- Five of this jumping robot's six leg rods need a pinned eye at one or both ends; this piece makes it.
- Rod: carbon tube, 3 mm outside, 2 mm bore.
- Pin: 2 mm across, square to the rod, its centre 4.5 mm beyond the tube's end.
- The eye turns through up to 61°, between two faces 3.2 to 3.4 mm apart.
- Load: up to 66 N along the rod in a jump, and knocks from the side when the robot tumbles on to its foam pad.
- Mass matters, since the leg is accelerated with each jump.
- 8 per robot, 40 a year.

A plug inside the tube keeps the joint slim. The spigot is 1.9 mm across and 6 mm long, which leaves a thin film for the adhesive. At 66 N the bond carries 66 / (π × 1.9 × 6) = 1.8 MPa.

Side knocks bend the neck, so I choose aluminium 7075-T6 and make the neck 2.9 mm thick, just under the tube's outside. The weak section is then the spigot at the tube's mouth: its modulus is π × 1.9³ / 32 = 0.67 mm³, against 2.39 mm³ for the neck. With a yield point of about 500 MPa, and no help from the shoulder, it stays bent from 500 × 0.67 / 4.5 = 74 N sideways on the eye. The brief puts no force on a knock, so whether that is enough stays open until the robot has been dropped on its pad. The straight pull is only 66 / 2.84 = 23 MPa, in the spigot.

The head is a 4.6 mm ball, turned in one go with neck and spigot. Two flats are milled on it to 3 mm, which leaves 0.2 to 0.4 mm of play in all. The eye is reamed to 2.03 mm in a jig, with a 0.3 mm lead-in at both mouths. Anodising finishes it.

The part in OpenSCAD (millimetres):

```openscad
// Rod end. The spigot runs along +x from the origin, which is the end of its tube.

$fn = 96;

END_NECK = 4.5;  // from a rod end's pin to its tube
FREE = 2.03;
LEAD_IN = 0.3;  // at both mouths of the eye, and on the spigot's tip
EYE_W = 3;
BALL_D = 4.6;  // a rod end's head and neck, in metal to bear a knock from the side
STEM_D = 2.9;
SPIGOT_D = 1.9;  // of a rod end, bonded in its tube
SPIGOT_L = 6;
THROUGH = 40;  // a cut that passes the whole piece
eps = 0.01;

// A hole along z, with a lead-in at each open end.
module bore(diameter, z0, z1) {
    r = diameter / 2;
    rotate_extrude()
        polygon([
            [0, z0 - eps],
            [r + LEAD_IN + eps, z0 - eps],
            [r, z0 + LEAD_IN],
            [r, z1 - LEAD_IN],
            [r + LEAD_IN + eps, z1 + eps],
            [0, z1 + eps]
        ]);
}

// The neck and the spigot, turned about x.
module stem() {
    rotate([0, 90, 0])
        rotate_extrude()
            polygon([
                [0, -END_NECK],
                [STEM_D / 2, -END_NECK],
                [STEM_D / 2, 0],
                [SPIGOT_D / 2, 0],
                [SPIGOT_D / 2, SPIGOT_L - LEAD_IN],
                [SPIGOT_D / 2 - LEAD_IN, SPIGOT_L],
                [0, SPIGOT_L]
            ]);
}

eye = [-END_NECK, 0, 0];

difference() {
    intersection() {
        union() {
            stem();
            translate(eye) sphere(d = BALL_D);
        }
        cube([THROUGH, THROUGH, EYE_W], center = true);
    }
    translate(eye) bore(FREE, -EYE_W / 2, EYE_W / 2);
}
```
